We need the link between a hand plane's blade support and the screw that shifts it.

Measure from the support's flat foot. Its rear face stands square to the foot and is flat up to 10.5 mm above it, where a rib juts out. That face has an M4 threaded hole 5 mm above the foot, on the centreline. The shifting screw runs square to the face, with its axis 8.5 mm below the foot. It has a neck 6 mm in diameter and 3.3 mm long between 11 mm collars, and the neck starts level with the rear face, within 0.15 mm.

The support is lowered onto the screw from above with your part already fitted. The screw can push or pull with about 830 N when forced. There is 9 mm of room on each side of the centreline. Damp workshop, 1,500 a year.

A flat plate does the job: one screw hole above and an open fork below, so the support can be lowered over the neck. The fork is 6.3 mm wide, and the plate is 3 mm thick in the 3.3 mm neck.

Strength decides the material. When the screw pulls the plate away from the support, the plate bends across its 4.5 mm hole. The force acts 13.5 mm from there, and 11.5 mm of the 16 mm width remains. That gives 830 × 13.5 / (11.5 × 3² / 6) = 650 MPa, which would bend mild steel. I use 420 stainless, hardened and tempered after laser cutting.

The plate reaches 5 mm above the hole and so stays on the flat of the rear face. The prongs run 4 mm past the neck's axis, and the fork's root is rounded, with 0.5 mm of room over the neck.

CAD program (OpenSCAD, mm):

```openscad
/*
Frog tab: the link on the blade support, or frog.

The origin is the centre of the screw hole, 5 mm above the support's foot, on the face that lies against the support.
x runs down to the shifting screw, z rearward, away from the support.
*/

$fn = 96;

M6 = 6;
SETTER_Z = -8.5;
TAB_T = 3;
TAB_W = 16;
TAB_PLAY = 0.15;
TAB_HOLE_D = 4.5;
TAB_SCREW_Z = 5;

R6 = M6 / 2;
TAB_REACH = TAB_SCREW_Z - SETTER_Z;

eps = 0.01;

module slot() {
    translate([TAB_REACH - R6 - 0.5, 0])
        hull() {
            for (y = [-TAB_PLAY, TAB_PLAY])
                translate([R6, y])
                    circle(r = R6);
            translate([R6, -R6 - TAB_PLAY])
                square([4.5 + eps, 2 * (R6 + TAB_PLAY)]);
        }
}

module blank() {
    r = 2;
    translate([-5, 0])
        hull() {
            for (y = [-1, 1])
                translate([r, y * (TAB_W / 2 - r)])
                    circle(r = r);
            translate([r, -TAB_W / 2])
                square([TAB_REACH + 4 + 5 - r, TAB_W]);
        }
}

module tab() {
    linear_extrude(TAB_T)
        difference() {
            // rounds the tips of both prongs
            offset(r = 1)
                offset(delta = -1)
                    difference() {
                        blank();
                        slot();
                    }
            circle(d = TAB_HOLE_D);
        }
}

tab();
```
